Students guide a robot arm by hand at its elbow, and press a 9 mm teach button there. This cover forms the elbow's right side (-y) and holds that button, 8.9 mm across and glued in, near x = -38, y = -16, z = 78, facing back and to the right at 210° from x. The elbow axis is y through the datum; z runs along the link, whose next part turns from z = 98.5. A left half meets it near y = 0.7, from x = -34 to 30 at z = 8 and from -43 to 19 at z = 97.5. Inside is a tube of 24 mm radius about x = -12, with a raised flat at y = -26. The frame has M2.5 threads facing right at (13, 0, 24) and (-12, -26, 62). Twenty a year.

The hand rests here, so the outside is a smooth loft without ribs or screw heads standing out. It lies 31 to 32 mm from the middle plane, which leaves 3 to 4 mm between the 1.8 mm wall and the tube's flat. The lower end is rounded about the elbow axis. The upper end stops at z = 97.5, 1 mm short of the turning part.

The button gets a plain 9 mm hole, square to its own direction. A printed part can have it at 210° without a second set-up, one more reason for PA12 powder printing; sanding and white paint follow. Print and paint can narrow the hole by 0.2 mm or more, and the button has only 0.1 mm of play, so a 9 mm drill clears the hole after painting.

The two threads lie at different depths, so the posts differ: about 27 mm long at z = 24 and 5 mm at z = 62. Both are 8 mm thick, with a well that sinks the screw's head onto a 2 mm floor.

CAD program (build123d, mm):

```python
"""Elbow right cover."""

import math
from bisect import bisect
from functools import cache
from itertools import accumulate
from types import SimpleNamespace as Sizes
from build123d import *

METRIC = {2: Sizes(pitch=0.4, clear=2.2, sink=4.2, cap=3.8, key=1.5),
          2.5: Sizes(pitch=0.45, clear=2.7, sink=5, cap=4.5, button=(4.7, 1.4), key=2),
          3: Sizes(pitch=0.5, clear=3.4, sink=6, cap=5.5, button=(5.7, 1.65), key=2.5),
          4: Sizes(pitch=0.7, clear=4.5, sink=8, cap=7, button=(7.6, 2.2), key=3),
          5: Sizes(pitch=0.8, clear=5.5, sink=9, cap=8.5, button=(9.5, 2.75), key=4),
          6: Sizes(pitch=1, clear=6.6, sink=11, cap=10, button=(10.5, 3.3), key=5)}
WAIST_H = 85
UPPER_ARM, FOREARM = 165, 177.5             # J2 to J3, J3 to J5
ELBOW_OFFSET = 12
ROLL_SEAM, TOOL_SEAM = 98, 62               # J3 to the J4 seam; J5 to the J6 seam
WRIST_AT = FOREARM - ROLL_SEAM
WALL, PARTING, SEAM = 1.8, 0.7, 0.4
SKINS = {
    "waist": Sizes(start=0, end=39, rows=[
        (0.5, -50, 50, -50, 50, (2, 2), 0), (20, -48, 49, -50, 42, (2.8, 2), 0), (42, -45, 46, -50, 31.5, (5, 2.1), 0),
        (84, -39, 39, -51, 31.5, (6.5, 2.7), 0), (124, -39, 39, -51, 31.5, (6.5, 2.7), 0)]),
    "upper arm": Sizes(start=35, end=33, rows=[
        (-35, -37, 35, 32.5, 78, (2.6, 4.5), 56), (10, -43, 34, 32.5, 79, (2.6, 4.5), 56), (42, -51, 24, 32.5, 82, (2.3, 3.6), 56),
        (72, -53, 11, 27, 85, (2.1, 2.7), 56), (100, -50, 11, 29, 91, (2.3, 3), 56), (130, -42, 24, 32.5, 104, (3, 5), 56),
        (160, -34, 33, 32.5, 111.5, (4.2, 6.5), 56), (198, -33, 33, 32.5, 111.5, (4.2, 6.5), 56)]),
    "elbow": Sizes(start=31, end=0, rows=[
        (-31, -32, 30, -31, 31.5, (4, 2.1), 0), (8, -34, 30, -32, 31.5, (4, 2.1), 0), (36, -39, 27, -32, 31.5, (3.2, 2), 0),
        (68, -42, 22, -32, 31.5, (2.5, 2), 0), (97.5, -43, 19, -31, 31, (2, 2), 0)]),
    "forearm": Sizes(start=0, end=29, rows=[
        (0.5, -31, 31, -31, 31, (2, 2), 0), (25, -30, 31, -31.5, 35, (2.2, 2.6), 0), (50, -29, 30, -31.5, 43, (3, 4), 0),
        (74, -29, 29, -31.5, 49, (4, 5.5), 0), (108.5, -29, 29, -31.5, 49, (4, 5.5), 0)]),
    "wrist": Sizes(start=27, end=0, rows=[
        (-27, -27, 27, -28, 32, (4, 2.3), 0), (6, -27, 27, -29, 32, (4, 2.3), 0), (38, -28, 28, -29, 31, (2.6, 2.1), 0),
        (61.5, -28, 28, -28, 28, (2, 2), 0)]),
}
TEACH_AT, TEACH_D = (-10.3, 78, 210, 32.5), 9    # teach button on the elbow: x, z, angle, radius


def module(size, d, cup, cup_d, ties, flex, stator, out_screw, watts, rated, peak, brake, grams):
    """ties, flex: pitch circle, thread and number of the circular spline's and the flexspline's screws, which carry the peak torque by friction.
    brake: name, N m and watts. It holds 1.4 times the stretched arm's weight or more, and slips well under the reducer's peak."""
    return Sizes(size=size, d=d, gear=HUB_END + cup, cup_d=cup_d, ties=ties, flex=flex, stator=stator, out_screw=out_screw,
                 watts=watts, rated=rated, peak=peak, brake=brake, grams=grams, spline=d - 2, race=(d - 22, d - 11), room=d - 13, seal=(d - 20, d - 14),
                 face_pcd=d - 5.5, out_pcd=d - 28, boss=d - 16, ring=d + 2, cup_boss=flex[0] + 2 * flex[1])


HUB_END = 7.5
LARGE = module(17, 62, 12.5, 43, (54, 3, 8), (21, 3, 8), (48, 23), 3, 60, 15, 37, ("Brake", 0.12, 3),
               Sizes(spline=50, cup=22, wave=32, race=32, stator=85, rotor=18))
MEDIUM = module(14, 52, 11, 35.5, (44, 2.5, 8), (17, 2.5, 8), (38, 22), 3, 40, 5.4, 19, ("Elbow brake", 0.06, 2),
                Sizes(spline=32, cup=13, wave=20, race=25, stator=45, rotor=15))
SMALL = module(11, 42, 11, 28, (35, 2.5, 4), (13.5, 2.5, 4), (29, 17), 2.5, 15, 3.5, 7.5, ("Wrist brake", 0.03, 2),
               Sizes(spline=21, cup=9, wave=12, race=17, stator=26, rotor=7))
RING_PLATE = 5
TUBE_FLAT = 26
WRIST_FLAT = 25
CAMERA_FLAT = 24
SIDE_PLATES = {"waist": (21, TUBE_FLAT), "upper arm": (37, 42), "elbow": (22, TUBE_FLAT), "forearm": (-TUBE_FLAT, -21), "wrist": (22, WRIST_FLAT)}  # y of their faces
TUBES = {"waist": Sizes(r=24, bore=41, joint=40, flats=((90, TUBE_FLAT, 8), (270, TUBE_FLAT, 8)), foot=(-24, 24), depth=0, horn=76),
         "forearm": Sizes(r=21, bore=37, joint=44, flats=((90, TUBE_FLAT, 5), (270, TUBE_FLAT, 8)), foot=(-21, 21), depth=0, horn=72),
         "elbow": Sizes(r=24, bore=43, joint=44, flats=((90, TUBE_FLAT, 5), (270, TUBE_FLAT, 4)), foot=(-27, 13), depth=0, eye=21, slot=31),
         "wrist": Sizes(r=24, bore=43, joint=20, flats=((90, WRIST_FLAT, 4.5), (180, CAMERA_FLAT, 6.5)), foot=(-19.5, 19.5), depth=14.5, eye=20.5, slot=20)}
BEAM = Sizes(x=-12, r=15, straight=(44, 116), ends=(10, 154), top=71, bore=24, bore_y=54.5, hub_r=27, screw_room=41, outlet=(16, 120))   # upper arm
COVER_POSTS = {"waist": ([(0, z, -TUBE_FLAT) for z in (14, 33)], [(0, z, TUBE_FLAT) for z in (20, 48)]),
               "upper arm": ([(BEAM.x, z, SIDE_PLATES["upper arm"][0]) for z in (50, 106)], [(BEAM.x, z, BEAM.top) for z in (42, 99)]),
               "elbow": ([(13, 24, TUBES["elbow"].depth), (-ELBOW_OFFSET, 62, -TUBE_FLAT)], [(-ELBOW_OFFSET, z, TUBE_FLAT) for z in (52, 78)]),
               "forearm": ([(0, z, -TUBE_FLAT) for z in (22, 50)], [(0, z, TUBE_FLAT) for z in (16, 37)]),
               "wrist": ([(x, -16, SIDE_PLATES["wrist"][0]) for x in (-5, 5)], [(0, z, WRIST_FLAT) for z in (25, 38)])}
POST_D, POST_FLOOR = 8, 2
CAMERA_LUG = (31, 14)
LOW, HIGH = (Align.CENTER, Align.CENTER, Align.MIN), (Align.CENTER, Align.CENTER, Align.MAX)
MIDDLE = [(0, 0)]


def polar(radius, angle):
    return radius * math.cos(math.radians(angle)), radius * math.sin(math.radians(angle))


def under(z):
    """A face that looks down, with x kept and y reversed."""
    return Plane((0, 0, z), x_dir=(1, 0, 0), z_dir=(0, 0, -1))


def flank(y, side):
    """A face at y that looks along side * y; flat(points, side) are its (x, z) places."""
    return Plane((0, y, 0), x_dir=(1, 0, 0), z_dir=(0, side, 0))


def flat(points, side):
    return [(a, -side * b) for a, b in points]


def boss(face, points, d, height):
    with Locations(face), Locations(*points):
        Cylinder(d / 2, height, align=LOW)


def drill(face, points, d, depth):
    with Locations(face), Locations(*points):
        Cylinder(d / 2, depth, align=HIGH, mode=Mode.SUBTRACT)


def counterbore(face, points, size, depth, sunk=0):
    drill(face, points, METRIC[size].clear, depth)
    if sunk:
        drill(face, points, METRIC[size].sink, sunk)


def block(xs, ys, zs, mode=Mode.ADD):
    with Locations((min(xs), min(ys), min(zs))):
        Box(abs(xs[1] - xs[0]), abs(ys[1] - ys[0]), abs(zs[1] - zs[0]), align=Align.MIN, mode=mode)


ALONG_Z = Plane(origin=(0, 0, 0), x_dir=(0, 0, 1), z_dir=(0, 1, 0))


def section_wire(x, y0, y1, z0, z1, n, mid):
    """The outline across X at x: y0 to y1 wide at height mid, z0 to z1 high. n (above, below): 2 an ellipse, 6 nearly square."""
    y, half, edges = (y0 + y1) / 2, (y1 - y0) / 2, []
    for high, power in zip((z1 - mid, z0 - mid), n):
        turns = [k * math.pi / 400 for k in range(401)]
        rise = [abs(math.sin(t)) ** (2 / power) if 0 < k < 400 else 0 for k, t in enumerate(turns)]
        fine = [Vector(x, y + half * math.copysign(abs(math.cos(t)) ** (2 / power), math.cos(t)), mid + high * r) for t, r in zip(turns, rise)]
        run = [0, *accumulate((b - a).length for a, b in zip(fine, fine[1:]))]
        spots = [(bisect(run, s := run[-1] * k / 12) - 1, s) for k in range(1, 12)]
        points = [fine[0], *(fine[i] + (fine[i + 1] - fine[i]) * ((s - run[i]) / (run[i + 1] - run[i])) for i, s in spots), fine[-1]]
        ways = [Vector(0, 0, way * high).normalized() * (run[-1] / 12) for way in (1, -1)]
        edges.append(Edge.make_spline(points, ways, parameters=list(range(13)), scale=False))
    return Wire(edges)


def round_end(row, depth):
    """Rows that close an end over depth, as if its section were swung about the joint's axis."""
    x, y0, y1, z0, z1, n, mid = row
    y, out = (y0 + y1) / 2, []
    for f in (0.12, 0.2, 0.3, 0.4, 0.5, 0.6, 0.7, 0.8, 0.87, 0.93, 0.97, 0.99, 1):
        above, below = ((1 - (1 - f * f) ** (p / 2)) ** (1 / p) for p in n)
        out.append((x + depth * (1 - math.sqrt(1 - f * f)), y + (y0 - y) * f, y + (y1 - y) * f, mid + (z0 - mid) * below, mid + (z1 - mid) * above,
                    tuple(2 + (p - 2) * f for p in n), mid))
    return out


def even(rows, count=24):
    """Rows at even steps, on curves that pass through the given ones and never overshoot them."""
    flat = [(*r[:5], *r[5], r[6]) for r in rows]
    steps = [math.hypot(b[0] - a[0], max(abs(v - u) for u, v in zip(a[1:5], b[1:5]))) for a, b in zip(flat, flat[1:])]
    rates = [[(v - u) / h for u, v in zip(a, b)] for a, b, h in zip(flat, flat[1:], steps)]
    slopes = [rates[0], *([2 * p * q / (p + q) if p * q > 0 else 0 for p, q in zip(a, b)] for a, b in zip(rates, rates[1:])), rates[-1]]
    out = []
    for i in range(count):
        s, k = i * sum(steps) / (count - 1), 0
        while k < len(steps) - 1 and s > steps[k]:
            s, k = s - steps[k], k + 1
        t, h = s / steps[k], steps[k]
        r = [(1 + 2 * t) * (1 - t) ** 2 * a + t * (1 - t) ** 2 * h * p + t * t * (3 - 2 * t) * b + t * t * (t - 1) * h * q
             for a, b, p, q in zip(flat[k], flat[k + 1], slopes[k], slopes[k + 1])]
        out.append((*r[:5], (r[5], r[6]), r[7]))
    return out


def lofted(rows, wall=0.0, start=0, end=0, at=ALONG_Z, count=24):
    """A smooth solid through rows. start, end: the depth of a round end, or 0 for an open one. With wall: the room inside."""
    if wall:
        near = [(rows[max(k - 1, 0)], rows[min(k + 1, len(rows) - 1)]) for k in range(len(rows))]
        rows = [(r[0], *(r[i] + wall * math.hypot(1, (b[i] - a[i]) / (b[0] - a[0])) * (1 if i % 2 else -1) for i in range(1, 5)), *r[5:])
                for r, (a, b) in zip(rows, near)]
    for way, depth in ((1, start), (-1, end)):
        first, *rest = rows[::way]
        first = (first[0] + way * (wall if depth else -0.3 * bool(wall)), *first[1:])
        rows = ((round_end(first, way * (depth - wall)) if depth else [first]) + rest)[::way]
    return Solid.make_loft([at * section_wire(*r) for r in even(rows, count)])


@cache
def skin(link, wall=0.0):
    s = SKINS[link]
    return lofted(s.rows, wall, s.start, s.end, count=32 if s.start and s.end else 24)


@cache
def hollow_skin(link):
    return skin(link).cut(skin(link, WALL))


ROLL_BACK = RING_PLATE + 1
LUG_Z = TOOL_SEAM - ROLL_BACK + RING_PLATE / 2
OPENINGS = {"waist": [(1, WAIST_H, LARGE)], "upper arm": [(-1, 0, LARGE), (-1, UPPER_ARM, MEDIUM)], "elbow": [(1, 0, MEDIUM)],
            "forearm": [(-1, WRIST_AT, SMALL)], "wrist": [(1, 0, SMALL)]}
TEACH_PLACE = Plane(Vector(TEACH_AT[0], 0, TEACH_AT[1]) + Vector(*polar(TEACH_AT[3], TEACH_AT[2])), z_dir=(*polar(1, TEACH_AT[2]), 0))
link = "elbow"
side = -1

middle, posts = SKINS[link].rows[0][6], [(flank(y, side), flat([(x, z)], side)) for x, z, y in COVER_POSTS[link][side > 0]]
with BuildPart() as pillars:
    for seat, at in posts:
        boss(seat, at, POST_D, 90)
    add(skin(link, WALL / 2), mode=Mode.INTERSECT)
with BuildPart() as other_half:
    block((-99, 99), (middle + PARTING + side * SEAM / 2, -side * 200), (-99, 299))
    if link == "wrist":     # the right half reaches over the back, so that J6's module slides in past the left one
        with Locations(under(0)):
            Cylinder((TUBES[link].bore + side * SEAM) / 2, SMALL.d, align=LOW, mode=Mode.ADD if side > 0 else Mode.SUBTRACT)
with BuildPart() as part:
    add(hollow_skin(link))
    add(other_half.part, mode=Mode.SUBTRACT)
    add(pillars.part)
    for seat, at in posts:
        counterbore(seat.offset(99), at, 2.5, 99)
        drill(seat.offset(99), at, 5.4, 99 - POST_FLOOR)
    for way, z, m in OPENINGS[link]:
        if way == side:
            drill(flank(middle + side * 60, side), flat([(0, z)], side), m.boss + 1.5, 55)
    if (link, side) == ("elbow", -1):
        drill(TEACH_PLACE.offset(2), MIDDLE, TEACH_D, 8)
    if link == "wrist":
        block((-40, -20), (-CAMERA_LUG[1] / 2 - 0.5, CAMERA_LUG[1] / 2 + 0.5), (LUG_Z - 3, TOOL_SEAM), Mode.SUBTRACT)

result = part.part
```
